Solvent vapour is drawn out of a printing cabinet through a group of slots in its 1.5 mm steel rear wall, all inside a circle of 94 mm. Design the connection between that wall and the customer's flexible 100 mm duct, which is pushed over it and held with a hose clip. The circle's centre is 1,650 above the floor and 600 from the machine's middle, and the connection may stand out 80 from the wall. We build 30 machines a year.

The duct slides over the outside, so the outside is 100 mm. With a 2 mm wall the bore is 96, which clears the circle of slots by 1 mm all round, so none is covered.

That is a stock size of S235 tube, and a plain length sawn off it does the whole job. Steel welds straight to the steel wall, and 2 mm is close enough to the wall's 1.5 for one welding setting to suit both.

It is 50 mm long, enough for the duct's end and a clip and 30 short of the limit. Tumbling takes off the saw's burrs, which would cut the duct. It is coated together with the wall after welding.

The part in CadQuery (millimetres):

```python
"""Extraction spigot. The origin is the centre of the circle of slots, on the wall's outer face; z points straight out of the wall."""

import cadquery as cq

SPIGOT = (100, 2, 50)

d, wall, length = SPIGOT
result = cq.Workplane("XY").circle(d / 2).circle(d / 2 - wall).extrude(length)
```
